Rear closure of a round underwater lamp. It also carries the lamp's cable socket. Depths are measured forward from the lamp body's rear face.

- Lamp body: 52 mm outside; smooth bore of 48.8 mm to depth 4.5, then an M48 × 1 thread to depth 10
- Socket, on the axis: a 14 mm sealed spigot, 7 mm long, with its seal 3.2 mm in; two M2.5 screws 28 mm apart that must not break through to the inside
- Outside pressure 1.5 MPa, in salt water
- It must open for repair without marking the outside
- The vehicle floats near neutral, so every gram counts
- Needed: 2,000 a year

The body's thread settles the fastening: a turned plug in anodised 6061-T6 that screws in, with a 1.5 mm cord in a groove sealing against the smooth bore. The cord has 1.2 mm of room, a 20% squeeze. A 2 mm flange, rounded at its edge, ends flush with the 52 mm body.

The plate is 7.6 mm thick where the socket needs it. The blind screw holes go 5.6 mm deep and leave 2 mm of metal.

Elsewhere that thickness is only weight, so two milled pockets thin the plate to 3.4 mm on both sides of the socket. Even a whole disc of 3.4 mm with a centre hole would see about 2.5 × 1.5 × (21.3/3.4)² = 147 MPa, against a yield near 275. The thick bar and ring left round the socket lower that.

Two blind 3 mm holes in the rear face take a pin spanner.

The part in FreeCAD (millimetres):

```python
"""Lamp back. z runs forward from its own rear face; the lamp body's rear face, from which the brief measures depths, lies at z = 2."""

import math

import FreeCAD as App
import Part
from FreeCAD import Vector

SIDES = (1, -1)
Z = Vector(0, 0, 1)


def groove(r, floor, z, width):
    return [(r, z), (floor, z), (floor, z + width), (r, z + width)]


def hole(x, d, depth):
    """The room of a drilled hole that runs forward from the rear face."""
    return Part.makeCylinder(d / 2, depth + 0.5, Vector(x, 0, -0.5))


COARSE = {2.5: 0.45}


def tapped(x, m, thread, depth):
    """A thread is plain, at its major diameter."""
    return [hole(x, m, thread), hole(x, m - COARSE[m], depth)]


FINE_GROOVE_W = 2.1
PORT_D = 14
PORT_SCREW_AT = 14
PORT_THREAD = 4.6
PORT_DRILL = 5.6

HEAD_R = 26
BACK_FLANGE, BACK_T, BACK_THREAD, BACK_SEAL_R = 2, 11, 48, 24.4
BACK_ROOM_R, BACK_PLATE, BACK_FLOOR = 21.3, 7.6, 3.4
EDGE_R = 1.2

# half the section, from the end of the rear edge's arc round to its start
LAMP_BACK = [
    (HEAD_R, EDGE_R), (HEAD_R, BACK_FLANGE), (BACK_SEAL_R - 0.05, BACK_FLANGE),
    *groove(BACK_SEAL_R - 0.05, BACK_SEAL_R - 1.2, 3.1, FINE_GROOVE_W), (BACK_SEAL_R - 0.05, 6),
    (BACK_THREAD / 2 - 0.7, 6), (BACK_THREAD / 2 - 0.7, 7.6), (BACK_THREAD / 2, 7.6),
    (BACK_THREAD / 2, BACK_T), (BACK_THREAD / 2 - 0.7, BACK_T + 0.7),
    (BACK_ROOM_R, BACK_T + 0.7), (BACK_ROOM_R, BACK_PLATE), (PORT_D / 2, BACK_PLATE),
    (PORT_D / 2, 0.5), (PORT_D / 2 + 0.5, 0), (HEAD_R - EDGE_R, 0),
]

LAMP_BACK_HOLES = []
for s in SIDES:
    LAMP_BACK_HOLES += tapped(s * PORT_SCREW_AT, 2.5, PORT_THREAD, PORT_DRILL)
    LAMP_BACK_HOLES.append(hole(s * 20.5, 3, 2.5))  # two for a pin spanner


def corner_arc(start, end, centre, r):
    """The short arc of a rounded corner."""
    middle = (start - centre) + (end - centre)
    return Part.Arc(start, centre + middle * (r / middle.Length), end).toShape()


def back_pocket():
    """Thins the back on one side of the socket and its screws."""
    outer, inner = BACK_ROOM_R - 0.2, PORT_D / 2 + 2.5
    low, r = 3.7, 3.2
    y = low + r
    x_out = math.sqrt((outer - r) ** 2 - y ** 2)
    x_in = math.sqrt((inner + r) ** 2 - y ** 2)

    ends, outer_ends, inner_ends = [], [], []
    for s in SIDES:
        c_out, c_in = Vector(s * x_out, y, 0), Vector(s * x_in, y, 0)
        low_out, low_in = Vector(s * x_out, low, 0), Vector(s * x_in, low, 0)
        end_out = c_out * (outer / (outer - r))
        end_in = c_in * (inner / (inner + r))
        ends.append([
            corner_arc(end_in, low_in, c_in, r),
            Part.LineSegment(low_in, low_out).toShape(),
            corner_arc(low_out, end_out, c_out, r),
        ])
        outer_ends.append(end_out)
        inner_ends.append(end_in)
    outer_arc = Part.Arc(outer_ends[0], Vector(0, outer, 0), outer_ends[1]).toShape()
    inner_arc = Part.Arc(inner_ends[1], Vector(0, inner, 0), inner_ends[0]).toShape()

    wire = Part.Wire([*ends[0], outer_arc, *reversed(ends[1]), inner_arc])
    return Part.Face(wire).extrude(Z * BACK_T).translated(Z * BACK_FLOOR)


points = [Vector(x, 0, z) for x, z in LAMP_BACK]
edge = corner_arc(points[-1], points[0], Vector(HEAD_R - EDGE_R, 0, EDGE_R), EDGE_R)
section = Part.Face(Part.Wire([*Part.makePolygon(points).Edges, edge]))
part = section.revolve(Vector(0, 0, 0), Z, 360)

pocket = back_pocket()
for turn in (0, 180):
    part = part.cut(pocket.rotated(Vector(0, 0, 0), Z, turn))
for room in LAMP_BACK_HOLES:
    part = part.cut(room)

result = part.removeSplitter()
Part.show(result)
```
